In a toggle gripper, an air cylinder pulls this part, which moves both jaws through links. Datum: the cylinder-side wall, on the piston rod's axis, with the jaws at mid grip.

- Rod end at 6, with an M12 stud standing 12 out of it.
- Link pins at 29, 13 to either side of the axis, in bushes 12 outside and 20 long. Links run on both faces, 20.2 apart.
- Two fixed pillars of 10 diameter, parallel to the rod and 28 to either side, guide it on bushes 12 outside and 15 long.
- It moves 4 back and 26 forward. A block stands at 71.
- Pull 2.8 kN at 6 bar; a casting pushes across the rod with 1.5 kN.
- Hot, wet surroundings. 200 a year.

Travel sets the length. Between wall and block there are 71 mm, of which 30 are stroke. A body of 36 leaves 2 mm at the back end and 3 at the front, and it is long enough for two bushes on each pillar, one from either face.

The four bushes share the side push: 1,500 / (4 × 15 × 10) = 2.5 MPa, if evenly loaded. They are not, as the push comes in at the link pins, nearer the front. If the front two took all of it, they would bear 1,500 / (2 × 15 × 10) = 5 MPa, still little for such bushes. The piston rod is spared it.

The width is 76, which leaves 4 mm outside the pillar holes and 3 mm between them and the link pins' holes. The thickness is 20, so the links have 0.1 on each side; a plate as rolled would not hold that, so it is milled.

C45 plate is laser cut with 6 mm corners, milled to thickness, then drilled and reamed in a jig. The rod's M12 thread is 15 deep. Zinc plating protects it from spray.

The model, in CadQuery:

```python
"""Yoke. x runs along the piston rod, away from the cylinder: the wall that is the brief's datum is at x = 869, and the rod's axis at y = z = 0. The link pins lie along z."""

import cadquery as cq

PITCH = 1.75  # ISO 261 coarse
DRILL_POINT = 0.3
JAW_T = 20
YOKE_PIN = (898, 13)
PILLARS = (-28, 28)
PILLAR_BUSH_D = 12
LINK_BUSH_D = 12
PLATE_CORNER = 6
YOKE = ((875, 911), (-38, 38))
YOKE_STUD_D, YOKE_STUD_DEPTH = 12, 15

length, width = YOKE[0][1] - YOKE[0][0], YOKE[1][1] - YOKE[1][0]

body = (
    cq.Workplane("XY", origin=(sum(YOKE[0]) / 2, 0, 0))
    .box(length, width, JAW_T)
    .edges("|Z")
    .fillet(PLATE_CORNER)
)

# link pins
body = (
    body.faces(">Z")
    .workplane(origin=(YOKE_PIN[0], 0, 0))
    .pushPoints([(0, -YOKE_PIN[1]), (0, YOKE_PIN[1])])
    .hole(LINK_BUSH_D)
)

# pillar bushes
body = (
    body.faces("<X")
    .workplane(origin=(YOKE[0][0], 0, 0))
    .pushPoints([(y, 0) for y in PILLARS])
    .hole(PILLAR_BUSH_D)
)

# piston rod: the thread, and below it what is drilled before the tap
core_d = round(YOKE_STUD_D - PITCH + 0.01, 1)
core_depth = YOKE_STUD_DEPTH + 2.5 * PITCH
piston_rod = (
    cq.Workplane("XY", origin=(YOKE[0][0], 0, 0))
    .polyline([
        (0, 0),
        (0, YOKE_STUD_D / 2),
        (YOKE_STUD_DEPTH, YOKE_STUD_D / 2),
        (YOKE_STUD_DEPTH, core_d / 2),
        (core_depth, core_d / 2),
        (core_depth + DRILL_POINT * core_d, 0),
    ])
    .close()
    .revolve(360, (0, 0, 0), (1, 0, 0))
)

result = body.cut(piston_rod)
```
